- Joins a robot's wheel to its axle. The wheel must come off whole with one screw.
- Datum: the outer bearing's outer face; z outward, in mm.
- Axle: a hexagon, 11.94 across flats, ends at z 8 and has an M3 thread 8 deep. The screw reaches 10.7 below its washer.
- Bearing: the inner ring is 19.2 across, and only that may be touched. The fixed housing round it is 35 outside and ends at z 0.5.
- Rim: two webs, 2.5 thick each, from z 6.5 to 11.5, with a 35 bore and four M4 screws on a 50 circle. Lock nuts, 7 across flats and 5 high, go behind, in the rim's well, which is 65 across at the web with a 1.5 fillet.
- Load from the floor at the tyre's middle, z 9: 45 N up, 28 N sideways at 75 radius, either way. Torque 3.7 N m, reversing.
- The outer face shows. Outdoors, 2,000 a year.

The hub has to run true on two faces and two diameters, so it is turned from 6061 bar and anodised.

A 19 mm boss bears on the bearing's inner ring alone. The flange is 62 mm across and 4.5 mm thick. That backs the lock nuts fully, and they pass the housing with 3.5 mm to spare. A 34.9 mm spigot centres both rim webs and stands 1 mm proud of them.

The hexagon carries the torque. It is cut 8.5 mm deep with a rotary broach, after a 12.2 mm pilot hole that goes to 10 mm, so the chips have somewhere to go. That leaves 2.5 mm of metal under the centre screw, which gets about 6 mm of thread in the axle.

The wheel's load tips the hub about the edge of its boss, most when the floor pushes the tyre outward: (45 x 9 + 28 x (75 + 9.5))/9.5 = 292 N on an M3 screw. It can hold that, but the hub may rock in the hexagon's play at each reversal, so the screw needs thread lock. The outer face has four blind 4.5 mm holes.

The model, in FreeCAD:

```python
"""Hub. From the boss that bears on the outer bearing at z = 0 to the face that shows in the rim."""

import math
import FreeCAD as App
import Part
from FreeCAD import Vector

TRACK = 308
M3_CLEAR, M4_CLEAR = 3.4, 4.5
BODY_W = 236
BEARING_W = 7
SPACER_L = 7
LEAD_IN = 0.5
BEARINGS_L = 2 * BEARING_W + SPACER_L
HOUSING_SEAT = 6
AXLE_START = BODY_W / 2 + HOUSING_SEAT
HEX_AF = 12
HEX_L = 8
RIM_WEB_T = 2.5
RIM_BORE = 35
RIM_PCD = 50
HUB_START = AXLE_START + BEARINGS_L
HUB_BOSS_D, HUB_FLANGE_D, HUB_FLANGE_T = 19, 62, 4.5
HUB_SPIGOT_D, HUB_PROUD = RIM_BORE - 0.1, 1
HUB_SEAT = TRACK / 2 - RIM_WEB_T - HUB_START
HUB_L = HUB_SEAT + 2 * RIM_WEB_T + HUB_PROUD
HUB_HEX_L, HUB_PILOT_D, HUB_PILOT_L, HUB_MOUTH_D = HEX_L + 0.5, 12.2, HEX_L + 2, 14.5
HUB_HOLE_D, HUB_HOLE_PCD = 4.5, 21
HUB_HOLE_L = 8


def polar(radius, angle):
    return radius * math.cos(math.radians(angle)), radius * math.sin(math.radians(angle))


def circles(solid, diameter, z):
    """The round edges of that diameter at that height."""
    return [e for e in solid.Edges if isinstance(e.Curve, Part.Circle) and abs(e.Curve.Radius - diameter / 2) < 1e-3 and abs(e.Curve.Center.z - z) < 1e-3]


RIM_SCREWS = [polar(RIM_PCD / 2, a) for a in range(45, 360, 90)]
HUB_HOLES = [polar(HUB_HOLE_PCD / 2, a) for a in range(0, 360, 90)]


def hex_key(across_flats, z):
    corner_radius = across_flats / 2 / math.cos(math.radians(30))
    points = [Vector(*polar(corner_radius, a), z) for a in range(0, 360, 60)]
    return Part.Face(Part.makePolygon(points + points[:1]))


boss, flange, spigot = [
    Part.makeCylinder(d / 2, end - start, Vector(0, 0, start))
    for d, start, end in ((HUB_BOSS_D, 0, HUB_SEAT), (HUB_FLANGE_D, HUB_SEAT - HUB_FLANGE_T, HUB_SEAT), (HUB_SPIGOT_D, HUB_SEAT, HUB_L))
]
hub = boss.multiFuse([flange, spigot]).removeSplitter()
hub = hub.cut(Part.makeCylinder(HUB_PILOT_D / 2, HUB_PILOT_L))
hub = hub.cut(Part.makeCylinder(M3_CLEAR / 2, HUB_L))
hub = hub.makeChamfer((HUB_MOUTH_D - HUB_PILOT_D) / 2, circles(hub, HUB_PILOT_D, 0))
hub = hub.makeChamfer(LEAD_IN, circles(hub, HUB_SPIGOT_D, HUB_L) + circles(hub, HUB_FLANGE_D, HUB_SEAT) + circles(hub, HUB_FLANGE_D, HUB_SEAT - HUB_FLANGE_T))
hub = hub.cut(hex_key(HEX_AF, 0).extrude(Vector(0, 0, HUB_HEX_L)))
for at in RIM_SCREWS:
    hub = hub.cut(Part.makeCylinder(M4_CLEAR / 2, HUB_L, Vector(*at, 0)))
for at in HUB_HOLES:
    hub = hub.cut(Part.makeCylinder(HUB_HOLE_D / 2, HUB_HOLE_L, Vector(*at, HUB_L - HUB_HOLE_L)))

result = hub
Part.show(result)
```
